A quadcopter lands on its four motor guards, and this is the one for two of its arms. The arm's head is flat and 6 mm thick, its underside 9 mm above the ground. From the motor's axis, with x outward along the arm, its outline is (-16, -5.4), (-7.5, -10.8), (0.5, -9.8), (7.5, -11.3), (11.8, -6), (9.6, 0.3), (16, 9.4), (11.1, 13.9), (0.8, 10), (-7.5, 10.8), (-16, 5.4). Four M3 motor screws with 5.7 mm heads come from below on a 16 mm circle, at 45° to the arm, each through a steel spacer 4.8 mm across and 1 mm long. They must stay tight for good. On the motor's axis the arm has a 6.5 mm hole, through which a 1.5 mm key reaches the screw that holds the motor's shaft, also from below. The loaded craft weighs 1.2 kg and often lands hard on stones. 20,000 are needed each year.

Hard landings need a part that yields and comes back, so the guard is moulded in TPU. It has no fixing of its own: the motor's screws hold it.

Soft plastic under a screw head creeps and the screw loosens. Here the heads bear on the steel spacers, and the 1.2 mm floor round them is squeezed by only 0.2 mm. The spacers' holes are 4.6 mm, so the spacers stay in during assembly.

A wall about 1 mm thick follows the head's outline with 0.05 to 0.15 mm of play and rises flush with the arm's top, which shields the arm's edge. Toward the neck it slopes away and leaves the arm free. Below, the guard narrows to a foot about 11 mm across that reaches the ground. Four 6.2 mm pockets run up through it for the heads and the driver, and widen downward for draft. A 4 mm hole on the motor's axis lets the key through to the shaft's screw.

The model, in FreeCAD:

```python
"""Motor guard A."""

import math

import FreeCAD as App
import Part
from FreeCAD import Vector

BOTTOM_T = 3
ARM_T = 6
BOTTOM_Z = 6
ARM_Z = BOTTOM_Z + BOTTOM_T
MID_Z = ARM_Z + ARM_T
M3_HEAD_ROOM = 6.2
DRAFT = 1
MOTOR_PCD = 16  # motor standard 16 x 16: four M3 on a 16 circle
NECK = 5.4
ARM_HEAD = [(-16, -NECK), (-7.5, -10.8), (0.5, -9.8), (7.5, -11.3), (11.8, -6), (9.6, 0.3), (16, 9.4), (11.1, 13.9), (0.8, 10),
            (-7.5, 10.8), (-16, NECK)]
GUARD_WALL, GUARD_PLAY, GUARD_FLOOR_Z, GUARD_PARTING, GUARD_SEAT_Z = 1.2, 0.05, 7, 8.5, 7.8
SPACER_D = 4.8
GUARD_SIDE = [(-12.6, GUARD_FLOOR_Z), (-12.6, ARM_Z + 0.2), (-7, MID_Z), (30, MID_Z), (30, 0), (-4.2, 0)]
GUARD_FOOT = [[(-12.7, -8.2), (-7.7, -11.4), (0.5, -10.5), (5.5, -8.5), (10, 0.2), (16.2, 9.4), (11.2, 14), (0.7, 10.7), (-7.7, 11.4), (-12.7, 8.2)],
              [(-4.5, -2.6), (-3, -4.8), (2.4, -5), (4.5, -3), (5.3, 0.8), (6.6, 4.5), (3.6, 6.5), (0.5, 5.2), (-3, 5), (-4.5, 2.6)]]  # root and sole
SOFT_GRIP = 0.2


def outline(points, z):
    """A closed wire through the points at height z."""
    return Part.makePolygon([Vector(x, y, z) for x, y in [*points, points[0]]])


def polar(r, degrees):
    return r * math.cos(math.radians(degrees)), r * math.sin(math.radians(degrees))


def grown(points, by):
    """An anticlockwise polygon with every side moved outward."""
    normals = [Vector(b[1] - a[1], a[0] - b[0], 0).normalize() for a, b in zip(points, [*points[1:], points[0]])]
    moved = [Vector(p[0], p[1], 0) + (m + n) * (by / (1 + m.dot(n))) for p, m, n in zip(points, [normals[-1], *normals], normals)]
    return [(v.x, v.y) for v in moved]


MOTOR_SCREWS = [polar(MOTOR_PCD / 2, 45 + 90 * k) for k in range(4)]


def make_guard_a():
    """Its horn lies anticlockwise of the arm: rear left and front right."""
    def level(z, by):
        return outline(grown(ARM_HEAD, by), z)

    head = Part.makeLoft([level(GUARD_FLOOR_Z, GUARD_WALL - 0.3), level(GUARD_PARTING, GUARD_WALL), level(MID_Z - 0.9, GUARD_WALL - 0.1),
                          level(MID_Z, GUARD_WALL - 0.45)], True, True)
    foot = Part.makeLoft([outline(points, z) for z, points in zip((GUARD_FLOOR_Z, 0), GUARD_FOOT)], True, True)
    part = head.fuse(foot).removeSplitter()

    side = Part.makePolygon([Vector(x, -20, z) for x, z in [*GUARD_SIDE, GUARD_SIDE[0]]])
    part = part.common(Part.Face(side).extrude(Vector(0, 40, 0)))
    part = part.cut(Part.makeLoft([level(ARM_Z, GUARD_PLAY), level(MID_Z, GUARD_PLAY + 0.1)], True, True))

    head_r = M3_HEAD_ROOM / 2
    mouth_r = head_r + GUARD_SEAT_Z * math.tan(math.radians(DRAFT))
    for x, y in MOTOR_SCREWS:
        part = part.cut(Part.makeCone(mouth_r, head_r, GUARD_SEAT_Z, Vector(x, y, 0)))
        part = part.cut(Part.makeCylinder((SPACER_D - SOFT_GRIP) / 2, MID_Z + 2, Vector(x, y, -1)))
    return part.cut(Part.makeCylinder(2, MID_Z + 2, Vector(0, 0, -1)))


result = make_guard_a()
Part.show(result)
```
